The arm joins a turning carrier to the pad that grips one edge of a photomask. Sizes are in mm from the carrier's shaft, at the height of the arm's axis there, with the jaws at rest.

- Carrier: a slot 5 wide and 5 deep, crosswise over the shaft, from 15 inward to 5.5 outward; 2 mm pins at 4 and 12 inward.
- The arm leaves the tool's head straight outward, through a wall 9 from the shaft.
- Pad: a channel 5 wide and 5 deep, 25 long. Its middle is 89.7 ahead, 45.5 outward and 11.3 below. It points forward, 20° up and 1.25° inward. Two 2 mm cross pins sit 7.5 either side of its middle.
- Load at the mask's edge, 92 ahead: 14.5 N outward and 4.5 N down. The pad may give less than 2 under the grip.
- Dips in isopropanol and pure water; drains charge.
- 200 a year.

Both slots take a 5 mm square section, so one bar can run from carrier to pad with no joints. Cold-drawn 304 bears the liquids and conducts charge.

Stiffness is the tighter demand. The grip bends the bar about 0.9 mm at the pad, within the 2 mm allowed. The bending stress is 14.5 × 92/20.8 = 64 MPa, or about 85 MPa with the downward load, low for this steel.

A wire bender makes three bends: one outside the head that turns the bar forward, one down and one up again. All have a 15 mm radius, three times the bar. The first is 1.25° past square, which gives the pad its inward angle. The last straight is 25.5 mm long, so no bend enters the pad's channel.

The four 2 mm pin holes are drilled in a jig after bending, so that they follow the true shape.

CAD program (FreeCAD, mm):

```python
"""Left arm. x runs back from the front of the tool's head, y to the right from its middle, z up from its top.

The brief's datum, on the carrier's shaft, is at (12.5, -21, -8.5).
"""

import math

import FreeCAD as App
import Part
from FreeCAD import Vector

PIN = 2
BAR, ARM_X, ARM_Y, ARM_Z, BEND_R = 5, 12.5, 68.5, -8.5, 15
ARM_LEVEL, ARM_FALL, ARM_RISE, SLANT = 23, 52, 31, 20
ARM_ROOT, ARM_PINS = 6, (9, 17)
TOE = 1.25  # bent past square: the pads are parallel on the mask, and close 2 mm a side further without it
X, Y, Z = Vector(1, 0, 0), Vector(0, 1, 0), Vector(0, 0, 1)
ARM_KNEE = Vector(-ARM_LEVEL, 0, 0) + App.Rotation(Y, -SLANT).multVec(Vector(-ARM_FALL, 0, 0))  # from the elbow
ARM_TIP = ARM_KNEE + App.Rotation(Y, SLANT).multVec(Vector(-ARM_RISE, 0, 0))
PAD_L, PAD_OVERHANG, PAD_PINS = 25, 0.5, (-7.5, 7.5)


def elbow(side):
    return App.Placement(Vector(ARM_X, side * ARM_Y, ARM_Z), App.Rotation(Z, side * TOE))


def pad_place(side):
    tip = App.Placement(ARM_TIP, App.Rotation(Y, SLANT))
    pad = App.Placement(Vector(PAD_L / 2 - PAD_OVERHANG, 0, 0), App.Rotation(Z, 90 + 90 * side))
    return elbow(side) * tip * pad


def fillet_polyline(points, radius):
    """A wire through the points, with its inner corners rounded."""
    edges = []
    start = points[0]
    for before, corner, after in zip(points, points[1:], points[2:]):
        u = (before - corner).normalize()
        v = (after - corner).normalize()
        half = u.getAngle(v) / 2
        setback = radius / math.tan(half)
        middle = corner + (u + v).normalize() * (radius / math.sin(half) - radius)
        arc_start, arc_end = corner + u * setback, corner + v * setback
        edges.append(Part.LineSegment(start, arc_start).toShape())
        edges.append(Part.Arc(arc_start, middle, arc_end).toShape())
        start = arc_end
    edges.append(Part.LineSegment(start, points[-1]).toShape())
    return Part.Wire(edges)


side = -1

corners = [elbow(side).multVec(p) for p in (Vector(0, 0, 0), Vector(-ARM_LEVEL, 0, 0), ARM_KNEE, ARM_TIP)]
root = Vector(ARM_X, side * ARM_ROOT, ARM_Z)
path = fillet_polyline([root] + corners, BEND_R)
h = BAR / 2
profile = Part.makePolygon([root + Vector(x, 0, z) for x, z in ((-h, -h), (h, -h), (h, h), (-h, h), (-h, -h))])
arm = path.makePipeShell([profile], True, False)

pins = [Part.makeCylinder(PIN / 2, 2 * BAR, Vector(ARM_X - BAR, side * y, ARM_Z), X) for y in ARM_PINS]
for x in PAD_PINS:
    pin = Part.makeCylinder(PIN / 2, 2 * BAR, Vector(x, -BAR, 0), Y)
    pins.append(pin.transformed(pad_place(side).toMatrix()))

result = arm.cut(pins).removeSplitter()
Part.show(result)
```
